A chair hangs from its base on four of these, and glides as they swing up to 25° each way. Each joins two parallel 8 mm pivot bolts, 170 mm apart. The upper bolt stands out of a fixed board, the lower one out of a moving board that faces it, 38 mm away.

Each bolt carries a bought bearing: 22 mm outside diameter, a 5 mm long seat, then a 27 mm flange, 7 mm thick. Its seat begins 3.1 mm from its own board, and the flange lies on the side away from that board. The outer ring must not creep.

The pull reaches 910 N. Both boards hold their bolts square, so the bearings resist tilting. All four links of a chair must match within 0.5 mm between centres, or it hangs crooked. It works in rain and frost. 1,600 a year.

The link is a tension strap that has to step from one board to the other. With its face against each flange, the middle of a 4 mm strap runs 6.1 mm from either board, so the step is 38 - 2 × 6.1 = 25.8 mm.

I laser cut it from stainless 304 sheet and joggle it on the brake. The inside radius is 6 mm, more than the thickness. The bends start 26 mm from the eye centres, clear of the 13.5 mm flange radius.

The ends are round and the strap 38 mm wide, which leaves 8 mm beside each eye. The step bends the full strap by 910 × 25.8 / 2 = 11.7 Nm, 116 MPa, plus 6 MPa of pull, against a yield of about 210. The eye section is narrower: if its 2 × 8 mm took all of this alone, it would see 275 + 14 = 289 MPa, over the yield. It leans on the pressed-in ring, so that needs a load test before the links are made in number. If the strap takes a set, it must be 5 mm thick, which the bearing's seat still allows: the step is then 26.8 mm, and the same sum gives 194 MPa.

The laser cuts the eyes small, at 20 mm. After bending they are bored in a jig, which makes the centres match, and then reamed to 21.972 to 21.993 mm, which grips the bearing.

The part in CadQuery (millimetres):

```python
"""Link. From the upper pivot along x; z points away from the base."""

import math

import cadquery as cq

THICK = 38
BASE_X = 214  # from the chair's middle to the inner face of the fixed board
RAIL_X = BASE_X + THICK  # outer face of the fixed board
POST_X = RAIL_X + THICK  # inner face of the moving board
LINK_L = 170
LINK_W, LINK_T, LINK_TAB, LINK_BEND_R = 38, 4, 27, 6
BEARING_D = 22
BEARING_SEAT = 5
LINK_EYE = BEARING_D - 0.02
RING_PROUD = 1.5
WASHER_T = 1.6
STRAP_AT = WASHER_T + RING_PROUD + BEARING_SEAT - LINK_T / 2  # from the board that carries the bolt
LINK_OFFSET = POST_X - RAIL_X - 2 * STRAP_AT

# corners of the bent strap, above and below its middle line
bend = math.atan2(LINK_OFFSET, LINK_L - 2 * LINK_TAB)
miter = LINK_T / 2 * math.tan(bend / 2)
top_1 = (LINK_TAB - miter, LINK_T / 2)
top_2 = (LINK_L - LINK_TAB - miter, LINK_OFFSET + LINK_T / 2)
bottom_1 = (LINK_TAB + miter, -LINK_T / 2)
bottom_2 = (LINK_L - LINK_TAB + miter, LINK_OFFSET - LINK_T / 2)


def edge_at(point):
    return cq.selectors.NearestToPointSelector((point[0], 0, point[1]))


strap = (
    cq.Workplane("XZ")
    .polyline([
        (-LINK_W, -LINK_T / 2),
        bottom_1,
        bottom_2,
        (LINK_L + LINK_W, LINK_OFFSET - LINK_T / 2),
        (LINK_L + LINK_W, LINK_OFFSET + LINK_T / 2),
        top_2,
        top_1,
        (-LINK_W, LINK_T / 2),
    ])
    .close()
    .extrude(LINK_W, both=True)
    .edges(edge_at(top_1)).fillet(LINK_BEND_R)
    .edges(edge_at(bottom_2)).fillet(LINK_BEND_R)
    .edges(edge_at(bottom_1)).fillet(LINK_BEND_R + LINK_T)
    .edges(edge_at(top_2)).fillet(LINK_BEND_R + LINK_T)
)

outline = (
    cq.Workplane("XY")
    .center(LINK_L / 2, 0)
    .slot2D(LINK_L + LINK_W, LINK_W)
    .rarray(LINK_L, 1, 2, 1)
    .circle(LINK_EYE / 2)
    .extrude(LINK_L, both=True)
)

link = strap.intersect(outline)

result = link
```
